On each side of a quadcopter a strip under the arms ties the front arm to the rear one.

- Four M3 screws come down through the arms, on one straight line. From the first, they lie at 0, 15, 106.4 and 133.1 mm; the first two belong to the front arm.
- The arms' undersides are level and 7 mm above the ground. Nothing on the strip, fastenings included, may come closer than 2 mm to the ground.
- The screws are undone from above in the field, with no spanner below.
- When one motor pulls hard, the rear end rises up to 3.5 mm against the front end, both ends staying parallel.
- Motor wires may rub on it, so it must not conduct.
- One shape for both sides, 1,000 a year.

What limits thickness here is forced bending, not load. Between the inner screws, 91.4 mm apart, a rise of 3.5 mm strains the strip by 3 t δ / L². At 3 mm thick and 8 GPa that is 30 MPa, which phenolic laminate bears; a thicker strip would be stressed more. Phenolic also does not conduct, and a router cuts the strip from sheet.

Width is 6 mm along the free length and 8 mm round the screws. The holes are 4.2 mm for press nuts, which leaves 1.9 mm of wall each side. The nuts stay in the strip when screws are undone from above. Their 1 mm flanges sit below, so the lowest point is 7 − 3 − 1 = 3 mm off the ground.

The outline is symmetrical about the line of holes, so the same piece fits left and right. Large radii lead from waist to ends.

The part in CadQuery (millimetres):

```python
"""Brace."""

import cadquery as cq

NUT_HOLE_D = 4.2
BRACE_T = 3
EDGE_BREAK = 0.3
BRACE_HOLES = (0, 15, 106.4, 133.1)
BRACE_W = 6
BRACE_END_W = 8


first, second, third, last = BRACE_HOLES
end, waist = BRACE_END_W / 2, BRACE_W / 2
side = [
    (first - end, end, end - 0.1),
    (second + end, end, 6),
    (second + 2.5 * end, waist, 12),
    (third - 2.5 * end, waist, 12),
    (third - end, end, 6),
    (last + end, end, end - 0.1),
]
corners = side + [(x, -y, r) for x, y, r in reversed(side)]

brace = cq.Workplane("XY").polyline([(x, y) for x, y, r in corners]).close().extrude(BRACE_T)
for x, y, radius in corners:
    brace = brace.edges(cq.selectors.NearestToPointSelector((x, y, BRACE_T / 2))).fillet(radius)

brace = (
    brace.faces(">Z")
    .edges()
    .chamfer(EDGE_BREAK)
    .faces(">Z")
    .workplane(origin=(0, 0, 0))
    .pushPoints([(d, 0) for d in BRACE_HOLES])
    .hole(NUT_HOLE_D)
)

result = brace
```
